Last wheel of a spur reduction, used on two joints of a robot arm; 800 a year. Datum is its joint face with the driven part, positive into the gear case.

The driven part has a 60 mm recess, at least 6 mm deep, eleven M10 threads on an 80 mm circle and a 10 mm locating pin in the twelfth place. A tapered bearing, 100 x 140 x 25, carries the wheel from 12 to 37 mm, with a shim of about 0.5 mm behind it. On one joint a 100 mm lip seal runs from 2 to 8 mm. The pinion has 17 teeth of module 3 from 38 to 69 mm; centres are 145.5 mm apart and can't be adjusted. Backlash is to be 0.08 mm.

One joint leads a 45 mm sleeve through the middle; on the other a 100 x 10 mm rubber cap closes it. On the joint with the sleeve the driven part's recess is 7.25 mm deep, and a 54 x 3 mm O-ring on its floor seals against the wheel. Torque is 1,160 Nm, peak 2,232. Oil bath.

The centre distance gives 80 teeth. At peak they carry 2,232 / 0.12 = 18.6 kN. With 28 mm of width that is 18,600 / (28 x 3 x 0.43) = 515 MPa at the root, so I choose 16MnCr5, case-hardened. The flanks are hobbed, then ground after hardening, because fixed centres leave no other way to hold 0.08 mm.

Wheel and hub are one piece, which keeps the teeth true to the bearing. The 100 mm land is ground for the bearing and serves the lip seal too. A sharp edge at the joint face would cut the seal's lip as the wheel goes in, so the land begins there with a polished lead-in, 3 mm long at 30 degrees to the axis, from 96.6 mm. It ends about 2 mm short of the lip, which runs near the middle of the seal's width. Behind the land a collar of 112 mm backs the shim.

The screws pass through the hub, with their heads seated 21 mm below the wheel's face. That leaves a clean recess of 100 x 10 mm for the cap. A 45 mm bore takes the sleeve. So one wheel fits both joints. A 59.96 mm spigot centres it; the pin only sets the angle. The spigot is 5 mm long, which leaves the O-ring 2.25 mm and squeezes it by a quarter.

The part in build123d (millimetres):

```python
"""Output wheel. z = 0 lies 16 mm from the joint face, on the gear case's side; +z points into the case."""

from collections import namedtuple
from math import acos, atan2, cos, degrees, hypot, pi, radians, sin, tan
from build123d import *

LEAD_IN = 0.8
TWIST_POINT = 118
PLAY = 0.04
M5 = 0.024
GROOVE_DEPTH = 0.75
SHIM = 0.5
PITCH = {3: 0.5, 5: 0.8, 6: 1, 8: 1.25, 10: 1.5, 12: 1.75, 16: 2, 20: 2.5, 24: 3, 30: 2}
CLEAR = {3: 3.2, 5: 5.5, 6: 6.6, 8: 9, 10: 11, 12: 13.5, 16: 17.5, 20: 24, 24: 28}
PLUG_PITCH = 1.5
Ring = namedtuple("Ring", "pcd count size length")  # a circle of screws
Gear = namedtuple("Gear", "module teeth start end thinned", defaults=[0.04])  # start, end: heights over z = 0
OUTPUT_WHEEL = Gear(3, 80, 23, 51)
HUB_END, HUB_SHOULDER, HUB_COLLAR, HUB_PILOT, HUB_BORE = -16, 21, 112, (60, 5), 45
HUB_RING = Ring(80, 12, 10, 65)
HUB_SINK = 21
HUB_CAP = (100, 10)
DOWEL = (10, 24)
HUB_BEARING = (100, 140, 25)
SEAL_LEAD_IN = (3, 30)  # polished, without burr or sharp edge, for the seal's lip: length, angle to the axis
SUB = Mode.SUBTRACT
UP = (Align.CENTER, Align.CENTER, Align.MIN)


def top(z, x=0, y=0):
    return Plane((x, y, z), (1, 0, 0), (0, 0, 1))


def under(z, x=0, y=0):
    return Plane((x, y, z), (1, 0, 0), (0, 0, -1))


def moved(plane, u, v, height=0):
    return Plane(plane.from_local_coords((u, v, height)), plane.x_dir, plane.z_dir)


def flipped(spots):
    """Points or an outline as they lie on the reverse of their plane."""
    return [(u, -v, *rest) for u, v, *rest in reversed(spots)]


def polar(radius, angle, about=(0, 0)):
    return about[0] + radius * cos(radians(angle)), about[1] + radius * sin(radians(angle))


def spots_of(ring, phase=0.5):
    return [polar(ring.pcd / 2, 360 * (k + phase) / ring.count) for k in range(ring.count)]


def pinned(ring):
    """A ring whose first place takes the dowel: that place, and the screws' places."""
    spots = spots_of(ring, ring.count / 4)
    return spots[:1], spots[1:]


def belt(circles):
    """Each arc of an outline: its circle, and the angles at which the belt meets and leaves it."""
    leave = [degrees(atan2(b[1] - a[1], b[0] - a[0]) - acos((a[2] - b[2]) / hypot(b[0] - a[0], b[1] - a[1]))) for a, b in zip(circles, circles[1:] + circles[:1])]
    return [(c, leave[k - 1], leave[k - 1] + (leave[k] - leave[k - 1]) % (360 if c[2] > 0 else -360)) for k, c in enumerate(circles)]


def outline(circles, plane=Plane.XY):
    with BuildSketch(plane) as sketch:
        if len(circles) == 1:
            with Locations(circles[0][:2]):
                Circle(circles[0][2])
        else:
            arcs = [[polar(c[2], angle, c) for angle in (a, (a + b) / 2, b)] for c, a, b in belt(circles)]
            with BuildLine():
                for arc, following in zip(arcs, arcs[1:] + arcs[:1]):
                    ThreePointArc(*arc)
                    Line(arc[2], following[0])
            make_face()
    return sketch.sketch


def polygon(points, plane=Plane.XY):
    with BuildSketch(plane) as sketch:
        with BuildLine():
            Polyline(*[p[:2] for p in points], close=True)
        make_face()
        for u, v, radius in (p for p in points if len(p) == 3):
            fillet(sketch.vertices().sort_by_distance((u, v, 0))[0], radius)
    return sketch.sketch


def turn(profile, plane=Plane.XY, mode=Mode.ADD):
    """Revolves a profile about the plane's normal."""
    revolve(polygon(profile, Plane(plane.origin, plane.x_dir, -plane.y_dir)), Axis(plane.origin, plane.z_dir), mode=mode)


def steps(*lands, bore=0, edge=LEAD_IN):
    """The profile of a shaft with lands (diameter, from, to), chamfered at both ends."""
    points = [(d / 2, z) for d, *ends in lands for z in ends]
    (r0, z0), (r1, z1), r = points[0], points[-1], bore / 2
    inside = [(r + edge, z1), (r, z1 - edge), (r, z0 + edge), (r + edge, z0)] if bore else [(0, z1), (0, z0)]
    return [(r0 - edge, z0), (r0, z0 + edge), *points[1:-1], (r1, z1 - edge), (r1 - edge, z1), *inside]


def teeth(gear, plane=Plane.XY):
    """A 20 degree involute gear, with a tooth on its x axis."""
    pitch = gear.module * gear.teeth / 2
    base, tip, root = pitch * cos(radians(20)), pitch + gear.module, pitch - 1.25 * gear.module
    foot = max(base, root)

    def half(r):
        roll = [tan(a) - a for a in (radians(20), acos(base / r))]
        return degrees((pi * gear.module / 2 - gear.thinned) / (2 * pitch) + roll[0] - roll[1])

    radii = (foot, foot + 0.45 * (tip - foot), tip)
    edges = []
    for k in range(gear.teeth):
        at, step = 360 * k / gear.teeth, 360 / gear.teeth
        for side in (-1, 1):
            edges.append(Edge.make_three_point_arc(*[polar(r, at + side * half(r)) for r in radii]))
            if foot > root:
                edges.append(Edge.make_line(polar(root, at + side * half(foot)), polar(foot, at + side * half(foot))))
        edges.append(Edge.make_line(polar(tip, at - half(tip)), polar(tip, at + half(tip))))
        edges.append(Edge.make_line(polar(root, at + half(foot)), polar(root, at + step - half(foot))))
    return plane.offset(gear.start) * Face(Wire(edges))


Facing = namedtuple("Facing", "name plane outline high")  # all that stands over the plane inside the outline
Seat = namedtuple("Seat", "name plane d depth down", defaults=[0])  # a fitted bore with its lead-in, or without one if it begins far down another
Holes = namedtuple("Holes", "name plane spots d depth kind point", defaults=[140])  # kind: drill, ream, tap, plug, or sink (a spot face, depth upward)
Groove = namedtuple("Groove", "name plane o_ring")
Slot = namedtuple("Slot", "name plane outline depth")  # with fitted flanks


def dowelled(plane, spots, size=DOWEL):
    return Holes("dowel", plane, spots, size[0], size[1] / 2 + 0.5, "ream")


def pilot_hole(cut):
    """Diameter and depth of the drilled hole that comes before a tap or a reamer."""
    if cut.kind == "ream":
        return cut.d - (0.2 if cut.d <= 13 else 0.5), cut.depth + 0.6
    pitch = PLUG_PITCH if cut.kind == "plug" else PITCH[cut.d]
    return round(cut.d - pitch + 0.01, 1), cut.depth + 2 * pitch


def hole_profile(cut):
    r, cone = cut.d / 2, tan(radians(90 - cut.point / 2))
    if cut.kind == "sink":
        return [(0, 0), (r, 0), (r, cut.depth + 1), (0, cut.depth + 1)]
    if cut.kind == "drill":
        return [(0, 0), (r, 0), (r, -cut.depth), (0, -cut.depth - r * cone)]
    d, depth = pilot_hole(cut)
    if cut.kind == "ream" and (cut.d <= 13 or cut.point == TWIST_POINT):  # reamed down to the drill's cone
        return [(0, 0), (r, 0), (r, (r - d / 2) * cone - depth), (0, -depth - d / 2 * cone)]
    return [(0, 0), (r, 0), (r, -cut.depth), (d / 2, -cut.depth), (d / 2, -depth), (0, -depth - (d <= 25) * d / 2 * cone)]


def machine(cuts):
    """Cuts the features into the part that is being built."""
    for cut in cuts:
        if isinstance(cut, Facing):
            extrude(outline(cut.outline, cut.plane), cut.high + 1, dir=cut.plane.z_dir, mode=SUB)
        elif isinstance(cut, Groove):
            groove(cut.o_ring, cut.plane)
        elif isinstance(cut, Slot):
            prism(cut.outline, cut.plane, -cut.depth, SUB)
        elif isinstance(cut, Seat) and cut.down:
            bores([(0, 0)], cut.d, -cut.depth, 0, cut.plane)
        elif isinstance(cut, Seat):
            r = cut.d / 2
            turn([(0, 0.2), (r + LEAD_IN + 0.2, 0.2), (r, -LEAD_IN), (r, -cut.depth), (0, -cut.depth)], cut.plane, SUB)
        else:
            tool = turned(hole_profile(cut))
            with Locations(*[moved(cut.plane, *spot) for spot in cut.spots]):
                add(tool, mode=SUB)


def turned(profile, plane=Plane.XY):
    with BuildPart() as part:
        turn(profile, plane)
    return part.part


def bores(spots, d, start, end, plane=Plane.XY):
    with Locations(*[moved(plane, u, v, min(start, end)) for u, v in spots]):
        Cylinder(d / 2, abs(end - start), align=UP, mode=SUB)


def prism(circles, plane, amount, mode=Mode.ADD):
    extrude(outline(circles, plane), amount, dir=plane.z_dir, mode=mode)


def tip(gear):
    return gear.module * (gear.teeth + 2)


def blank(gear):
    return tip(gear), gear.start, gear.end


def cut_teeth(gear):
    """Replaces the blank's land by the toothed one."""
    with Locations((0, 0, gear.start)):
        Cylinder(tip(gear) / 2 + 1, gear.end - gear.start, align=UP, mode=SUB)
    extrude(teeth(gear), gear.end - gear.start, dir=(0, 0, 1))


HUB_LANDS = ((HUB_PILOT[0] - PLAY, HUB_END - HUB_PILOT[1], HUB_END), (HUB_BEARING[0] + M5, HUB_END, HUB_SHOULDER + SHIM))
OUTPUT_LANDS = (*HUB_LANDS, (HUB_COLLAR, HUB_SHOULDER + SHIM, OUTPUT_WHEEL.start), blank(OUTPUT_WHEEL))
LAND_R, LEAD_IN_RISE = HUB_LANDS[1][0] / 2, SEAL_LEAD_IN[0] * tan(radians(SEAL_LEAD_IN[1]))
SEAL_EDGE = [(LAND_R - LEAD_IN_RISE, HUB_END), (LAND_R + LEAD_IN_RISE, HUB_END), (LAND_R + LEAD_IN_RISE, HUB_END + 2 * SEAL_LEAD_IN[0])]  # what the lead-in takes off, drawn on past the land


def hub_screw_holes(height):
    dowel, screws = pinned(HUB_RING)
    return [Holes("screws", top(height), screws, CLEAR[HUB_RING.size], height - HUB_END, "drill"), dowelled(under(HUB_END), flipped(dowel))]


CAP_FLOOR = OUTPUT_WHEEL.end - HUB_CAP[1]
OUTPUT_SEATS = [Seat("cap", top(OUTPUT_WHEEL.end), *HUB_CAP), Seat("bore", top(CAP_FLOOR), HUB_BORE, CAP_FLOOR - OUTPUT_LANDS[0][1])]
OUTPUT_HOLES = [Holes("screw heads", top(OUTPUT_WHEEL.end - HUB_SINK), pinned(HUB_RING)[1], 17, HUB_SINK - HUB_CAP[1], "sink"), *hub_screw_holes(OUTPUT_WHEEL.end - HUB_SINK)]


def ring(bore, outside, start, end, plane=Plane.XY, mode=Mode.ADD):
    turn([(bore / 2, start), (outside / 2, start), (outside / 2, end), (bore / 2, end)], plane, mode)


def groove_sizes(bore, cord):
    """Inside, outside and floor of a groove in a face, which squeezes its O-ring by a quarter."""
    return bore - cord / 6, bore + 2.5 * cord, -GROOVE_DEPTH * cord


def groove(o_ring, plane):
    ring(*groove_sizes(*o_ring), 0, plane, SUB)


with BuildPart() as part:
    turn(steps(*OUTPUT_LANDS))
    turn(SEAL_EDGE, mode=SUB)
    cut_teeth(OUTPUT_WHEEL)
    machine([*OUTPUT_SEATS, *OUTPUT_HOLES])

result = part.part
```
